- Closes the outer end of a drone's right inner wing, where the outer wing plugs on.
- Datum: x from the aircraft's centre, y aft from the leading edge, z down from the chord plane. Joint face at x 819.7; chord there 208.4 mm, growing 0.08 mm per mm inboard.
- Skins and glue take the outer 1.34 mm of the section.
- Spar: 22 mm tube at y 58, z -5.5, ending at x 817. It slides as the skins grow and shrink.
- Outer wing's 4 mm pin at y 148, z -3.5, 14.7 mm deep.
- Connector 18 x 8 mm, 12 mm long, at y 108, z -5.
- Latch plate: M3 screw at x 811, y 79, seat at z 9.
- Loads: twist 2 N m; 22 N along the span on the latch.
- -10 to 45 °C; 80 a year.

The spar tubes carry the bending here, so the rib has to place things and hold the twist. With 90 mm between spar and pin, 2 N m is 22 N on the pin, or 0.4 MPa in the nylon. Sintered PA12 is strong enough and needs no tool.

The rib is a tray on edge: a 2 mm web at the joint face and a 1.2 mm flange running 22 mm inboard, which gives both skins a bonding surface. Bosses through the full length hold spar, connector and pin.

The spar's bore is 22.2 mm, without glue. From 20 to -10 °C the skins shrink about 1.9 mm past the spar, and its end stands 2.7 mm back, so it never reaches the joint face. The pin's hole is 4.4 mm, so a spare wing goes on without reaming.

An 8 mm post comes out through the lower skin with an M3 heat-set insert, and the latch bears on it instead of on the skin.

CAD program (FreeCAD, mm):

```python
"""Right inner joint rib."""

import math
import FreeCAD as App
import Part
from FreeCAD import Vector

X = Vector(1, 0, 0)
Z = Vector(0, 0, 1)
PRINT_WALL = 1.2
SLIP = 0.2  # on diameter, for a tube or pin in a printed or cut hole
INSERT_LENGTH = {3: 4, 4: 6, 5: 8}
JOINT_X = 820
ROOT_CHORD, TAPER = 266, 0.08  # at x = 100; chord lost per mm of span
UPPER, LOWER, EDGE = (0.095, 0), (0.037, 0.8), 1.3  # depth / chord and fullness of the nose; half the trailing edge
SKIN, SKIN_BOND = 1.14, 0.2
RIB_INSET = SKIN + SKIN_BOND
SPAR_Y, SPAR_Z = 58, -5.5
INNER_SPAR = (22, 20)
END_RIB = 22
JOINT_PIN = (148, -3.5)
JOINT_PLUG = (18, 8)
JOINT_PLUG_AT = (108, -5)
LATCH_Y = 79
LATCH_XS = (811, 836)
LATCH_Z = 9


def block(xs, ys, zs):
    """A box between two limits along each axis."""
    return Part.makeBox(xs[1] - xs[0], ys[1] - ys[0], zs[1] - zs[0], Vector(xs[0], ys[0], zs[0]))


def peg(at, along, d, length):
    """A round boss or hole from a point along a direction."""
    return Part.makeCylinder(d / 2, length, Vector(*at), along)


def about(centre, size):
    return centre - size / 2, centre + size / 2


def depth_at(s, length, shape, edge):
    """Height of an airfoil's surface over its chord, at the share s of it."""
    naca = 2.969 * math.sqrt(s) - 1.26 * s - 3.516 * s ** 2 + 2.843 * s ** 3 - 1.036 * s ** 4
    return shape[0] * length * naca * (1 + shape[1] * (1 - s) ** 6) + edge * s


def surface(x, length, shape, edge, side, inset=0, end=1):
    """One side of an airfoil, from its nose to the share end of its chord."""
    points = [Vector(x, inset, 0)]
    for k in range(1, 13):
        s = end * (k / 12) ** 2
        slope = (depth_at(s + 1e-5, length, shape, edge) - depth_at(s - 1e-5, length, shape, edge)) / (2e-5 * length)
        normal = inset / math.hypot(1, slope)
        points.append(Vector(x, s * length + normal * slope * (k < 12), side * (depth_at(s, length, shape, edge) - normal)))
    curve = Part.BSplineCurve()
    curve.interpolate(Points=points, Parameters=[float(k) for k in range(13)])
    return curve


def chord(x):
    return ROOT_CHORD - TAPER * (abs(x) - 100)


def wing_foil(x, inset=0, end=1):
    a, b = (surface(x, chord(x), shape, EDGE, side, inset, end) for shape, side in ((UPPER, -1), (LOWER, 1)))
    tail = Part.LineSegment(a.EndPoint, b.EndPoint)
    return Part.Wire([a.toShape(), tail.toShape(), b.toShape()])


def wing(x0, x1, inset=0, end=1):
    """The wing between two stations."""
    return Part.makeLoft([wing_foil(x, inset, end) for x in (x0, x1)], True, True)


LATCH_POST_D = 8
x1 = JOINT_X - 0.3
x0 = x1 - END_RIB
latch_x = LATCH_XS[0]

# A printed rib with a bonding flange; its web stands at x1
hollow = wing(x0 - 1, x1 - 2, RIB_INSET + PRINT_WALL, 0.88)
# bosses: along the span
for y, z, width, height in [
    (SPAR_Y, 0, INNER_SPAR[0] + 4, 60),
    (*JOINT_PLUG_AT, JOINT_PLUG[0] + 3, JOINT_PLUG[1] + 3),
    (JOINT_PIN[0], 0, 8, 60),
]:
    hollow = hollow.cut(block((x0 - 2, x1 + 2), about(y, width), about(z, height)))
# posts: through the depth
hollow = hollow.cut(peg((latch_x, LATCH_Y, -30), Z, LATCH_POST_D + 1, 60))
rib = wing(x0, x1, RIB_INSET, 0.93).cut(hollow)

rib = rib.fuse(peg((latch_x, LATCH_Y, 0), Z, LATCH_POST_D, LATCH_Z)).removeSplitter()
# The seat of a heat-set insert, and room for the screw's tip
rib = rib.cut(peg((latch_x, LATCH_Y, LATCH_Z), -Z, 3 + 1, INSERT_LENGTH[3] + 3))
rib = rib.cut(peg((x0, SPAR_Y, SPAR_Z), X, INNER_SPAR[0] + SLIP, END_RIB))
rib = rib.cut(peg((x0, *JOINT_PIN), X, 4 + 2 * SLIP, END_RIB))

plug_pocket = block((x0, x1), about(JOINT_PLUG_AT[0], JOINT_PLUG[0] + SLIP), about(JOINT_PLUG_AT[1], JOINT_PLUG[1] + SLIP))
plug_pocket = plug_pocket.makeFillet(2, [e for e in plug_pocket.Edges if e.BoundBox.XLength > 1])
rib = rib.cut(plug_pocket)

result = rib.removeSplitter()
Part.show(result)
```
